In each wheel gearbox of a floor robot one intermediate gear is still to be designed, 600,000 a year. It turns on a fixed 2 mm steel pin, 25.6 mm from the output axis, between a floor at height 0 and a cover at 10.5 mm. A 12-tooth acetal pinion of module 0.8 with +0.3 profile shift drives it from 20.8 mm away, at heights 5.5 to 10.3 mm, and it drives a 52-tooth sintered steel wheel of module 0.8 with -0.3 shift, at heights 0.5 to 6 mm, whose 14 mm hub continues up to 10.3 mm; the output may be loaded to 1.4 N m at stall and normally turns at 87 rpm.

The centre distances settle the teeth: 40 to mesh with the driving pinion and 12 to drive the 52-tooth wheel. The load settles the material. At stall the small teeth carry 1.4 N m/20.8 mm = 67 N, about 50 MPa at their roots over 5.5 mm of engaged width. Acetal yields at about 65 MPa, which leaves too little reserve. Sintered bronze is stronger, and it runs on the steel pin without a bush and against the steel wheel.

Both sets of teeth are pressed as one piece. The 12 teeth run from 0.2 to 6.5 mm, covering the whole width of the output wheel. They have +0.3 profile shift, which avoids undercut roots at so low a count. The 40 teeth sit above, from 6.5 to 10 mm, clear of the output wheel by 0.5 mm and of its hub by 2 mm.

A 6 mm collar takes the rubbing against the cover instead of the teeth. The gear is 10.1 mm long in a space of 10.5 mm, with a 2.1 mm bore.

The model, in FreeCAD:

```python
"""Second gear."""

import math
import FreeCAD as App
import Part
from FreeCAD import Vector


def polar(r, angle):
    return Vector(r * math.cos(math.radians(angle)), r * math.sin(math.radians(angle)), 0)


SHIFT = 0.3
PINION = (0.8, 12)
SECOND_WHEEL = (0.8, 40)
BOX_H = 10.5


def teeth(gear, shift=0, first=0):
    """Involute teeth at 20 degrees, the first at that angle."""
    module, z = gear
    pressure, pitch = math.radians(20), module * z / 2
    base, tip, root = pitch * math.cos(pressure), pitch + module * (1 + shift), pitch - module * (1.25 - shift)
    foot, backlash = max(base, root), 0.1

    def half(r):
        roll = math.acos(base / r)
        return math.degrees((math.pi / 2 + 2 * shift * math.tan(pressure) - backlash) / z + math.tan(pressure) - pressure - math.tan(roll) + roll)

    rise = [(r, half(r)) for r in (foot, (foot + tip) / 2, tip)]
    edges = []
    for a in [first + 360 * k / z for k in range(z)]:
        up, down = [polar(r, a - h) for r, h in rise], [polar(r, a + h) for r, h in rise[::-1]]
        left, right = polar(root, a - half(foot)), polar(root, a + half(foot))
        if root < foot:
            edges.append(Part.makeLine(left, up[0]))
        edges += [Part.Arc(*up).toShape(), Part.makeLine(up[2], down[0]), Part.Arc(*down).toShape()]
        if root < foot:
            edges.append(Part.makeLine(down[2], right))
        edges.append(Part.makeLine(right, polar(root, a + 360 / z - half(foot))))
    return Part.Face(Part.Wire(edges))


def wheel_teeth(gear):
    """A wheel with a gap on the x axis, where its pinion has a tooth."""
    return teeth(gear, -SHIFT, 180 / gear[1])


def pad(face, z0, z1):
    """The face at z0, extruded to z1."""
    return face.translated(Vector(0, 0, z0)).extrude(Vector(0, 0, z1 - z0))


pinion = pad(teeth(PINION, SHIFT), 0.2, 6.5)
wheel = pad(wheel_teeth(SECOND_WHEEL), 6.5, 10)

# The collar narrows upwards by 10 degrees
collar_h = BOX_H - 0.2 - 10
collar = Part.makeCone(3, 3 - collar_h * math.tan(math.radians(10)), collar_h, Vector(0, 0, 10))

gear = pinion.fuse([wheel, collar]).removeSplitter()
gear = gear.cut(Part.makeCylinder(2.1 / 2, BOX_H))

result = gear
Part.show(result)
```
